Under an underwater vehicle hangs a skid with a sealed instrument bottle in it. Design the cradle that carries one end of the bottle between the skid's two side plates.

Take heights from the skid's sole and widths from its centreline. The bottle is 126 in diameter with its axis at 82, and a 131 rib on it stands 6.5 to one side of your mid-plane. The side plates' inner faces are at ±172.8, each with one M6 screw at height 10 on your mid-plane. A strap closes over the bottle from above: joint face at 83, M6 screws at ±85. Nothing may hang below the sole.

The bottle weighs 4 kg in air; with a 3 g set-down, your end takes 60 N. The side plates carry the vehicle's own weight. Sea water, mud and stones; 200 a year.

This is a flat beam with a half-round seat, so I rout it from 12.7 mm HDPE sheet. It will not rust, and it takes scrapes from stones.

The seat's top is at 81, which leaves 2 to the strap's joint face, so the screws grip the bottle before the faces meet. Blocks out to ±96 hold barrel nuts for the strap screws, since HDPE threads would not last. Outside the blocks the beam falls to 22 high through a 24 radius, enough for a barrel nut around the side screw at height 10.

Under the bottle 19 mm of sheet remain. With 60 N taken as a point load at mid-span, the stress is 30 × 172.8 / (12.7 × 19² / 6) = 7 MPa, which HDPE carries for a short shock. A stone under mid-span with the whole vehicle on it would be too much; the side plates must touch down first. On bare ground they do not: the beam's underside is at 0, level with theirs, so a stone under it takes the load before them. With the vehicle's 27 kg in air the stress is then 132 × 172.8 / (12.7 × 19² / 6) = 30 MPa, above HDPE's yield of about 25. A higher underside would thin the beam and still not clear a large stone, so I ask the lead engineer to pack two wooden battens with each vehicle, 50 high and as long as the side plates. Out of the water it is set down on them, one under each plate. The plates then touch down first, and the beam hangs 50 above the ground and carries only the bottle, at 7 MPa. A stone higher than 50 between the battens would still overload it, so the crew must clear such stones away first; the handling instructions must say both.

The model, in CadQuery:

```python
"""Skid saddle, lying flat: X to starboard from the centreline, Y up from the skid's sole, Z through the sheet from one face."""

import cadquery as cq

SIDES = (1, -1)  # starboard, port
CLEAR = {3: 3.4, 4: 4.5, 5: 5.5, 6: 6.6, 8: 8.2, 11.11: 11.3}
SHEET = 12.7
HALF_WIDTH = 195
INNER = HALF_WIDTH - SHEET
BARREL_IN, BARREL_HOLE = 15, 10.1  # barrel nuts behind each edge joint
SKID_SCREW_Z = 10
SKID_SHEET = 9.525
SKID_INNER = INNER - SKID_SHEET
HOUSING_D = 126  # the bottle's diameter
HOUSING_HEIGHT = 82  # height above the sole
CLAMP_SCREW_X = 85
CLAMP_GAP = 1
BOTTLE_SEAT = HOUSING_HEIGHT - CLAMP_GAP


def hole(start, along, d, depth):
    """A drilled hole; depth is that of its full diameter."""
    x_dir = cq.Vector(*along).cross(cq.Vector(0, 0, 1))
    return (
        cq.Workplane(cq.Plane(origin=start, xDir=x_dir, normal=(0, 0, 1)))
        .polyline([(0, 0), (d / 2, 0), (d / 2, depth), (0, depth + 0.3 * d)])
        .close()
        .revolve(360, (0, 0, 0), (0, 1, 0))
    )


half = [(SKID_INNER, 0), (SKID_INNER, 22), (96, 22), (96, BOTTLE_SEAT)]

saddle = (
    cq.Workplane("XY")
    .polyline(half + [(-x, y) for x, y in reversed(half)])
    .close()
    .extrude(SHEET)
)
saddle = (
    saddle.edges("|Z")
    .edges(cq.selectors.BoxSelector((-97, 21, -1), (97, 23, SHEET + 1)))
    .fillet(24)
)
saddle = saddle.edges("|Z").edges(">Y").fillet(3)

barrels = [(s * (SKID_INNER - BARREL_IN), SKID_SCREW_Z) for s in SIDES]
barrels += [(s * CLAMP_SCREW_X, BOTTLE_SEAT - BARREL_IN) for s in SIDES]
top = cq.Workplane("XY", origin=(0, 0, SHEET))
saddle = saddle.cut(top.center(0, HOUSING_HEIGHT).circle(HOUSING_D / 2).extrude(-SHEET))
saddle = saddle.copyWorkplane(top).pushPoints(barrels).hole(BARREL_HOLE)

for s in SIDES:
    saddle = saddle.cut(hole((s * SKID_INNER, SKID_SCREW_Z, SHEET / 2), (-s, 0, 0), CLEAR[6], 27))
    saddle = saddle.cut(hole((s * CLAMP_SCREW_X, BOTTLE_SEAT, SHEET / 2), (0, -1, 0), CLEAR[6], 30))

result = saddle
```
